- Keeps a sliding screw from turning. One sits on each end of a cross pin and runs in a groove of a cast aluminium tube. 40,000 a year.
- Distances are from the screw's axis. The screw's tail is 9.8 mm across. The pin, 4 m6, hardened, ends 9 mm out.
- The groove's flat walls face each other from 6 mm outward. They stand 7.8 mm apart at one end of the travel and narrow to 7.18 at the other. The tube's wall is at least 10.9 mm out.
- Travel is 27 mm, at up to 55 mm/s, in grease.
- Each collar takes 81 N sideways in normal work, and 200 N when the screw hits its stop.
- It must not turn on the pin.

The play lets the screw roll until the caps meet the groove's walls, by 0.5° at the narrow end and 2.3° at the wide end, and the cap's sides lean 0.6° for the mould. So the cap touches with its outer edge, not with its whole flat. The edge is 5 mm long between the rounded corners, but each wall closes in by 0.5° along the travel, so it bears first at the end that points to the groove's narrow end. Moist glass-filled polyamide yields at about 100 MPa, so at the wide end 200 N flattens 2 mm² there: a triangle some 5 mm long, 0.8 mm high and 0.04 mm deep. A round roller, tilted like this, would touch only at a point and sink in about twice as deep. In normal work 81 N then presses on that triangle with 40 MPa, which the plastic bears, but only where the triangle lies flat on the wall. The roll changes by 1.8° over the travel, so elsewhere less of it touches, and even 81 N can make the plastic yield until the edge has worn round. It slides on aluminium without seizing. The edge will wear, though, and a life test must show how fast.

The cap is 7 mm wide, which leaves 0.18 mm of play in all at the groove's narrow end. It reaches 10.1 mm out, and its corners stay clear of the tube's wall.

The foot is a saddle that lies on the screw's tail, and this stops the cap from turning on the pin. The hole is 3.96 mm, so the cap presses on and needs no clip. It ends blind at 9.1 mm, with 1 mm of plastic over the pin's end. The mould is fed through the middle of that end, so the plastic flows evenly round the hole and leaves no weld line along it.

CAD program (build123d, mm):

```python
"""Guide collar. A flat-sided cap, pressed on the end of the guide pin; z runs out from the rod's axis, and its saddle lies on the rod's tail."""

from build123d import *

PIN_D = 4
TAIL_D = 9.8
GUIDE_PIN_L = 18
GUIDE_COLLAR_L = 8
GUIDE_COLLAR_W = 7
GUIDE_COLLAR_Y = (4, 10.1)
LOW = (Align.CENTER, Align.CENTER, Align.MIN)

foot, top = GUIDE_COLLAR_Y
with BuildPart() as collar:
    with BuildSketch(Plane.XY.offset(top)):
        RectangleRounded(GUIDE_COLLAR_L, GUIDE_COLLAR_W, 1.5)
    extrude(amount=foot - top, taper=0.6)
    Cylinder(TAIL_D / 2, 2 * GUIDE_COLLAR_L, rotation=(0, 90, 0), mode=Mode.SUBTRACT)
    Cylinder(PIN_D / 2 - 0.02, GUIDE_PIN_L / 2 + 0.1, align=LOW, mode=Mode.SUBTRACT)

result = collar.part
```
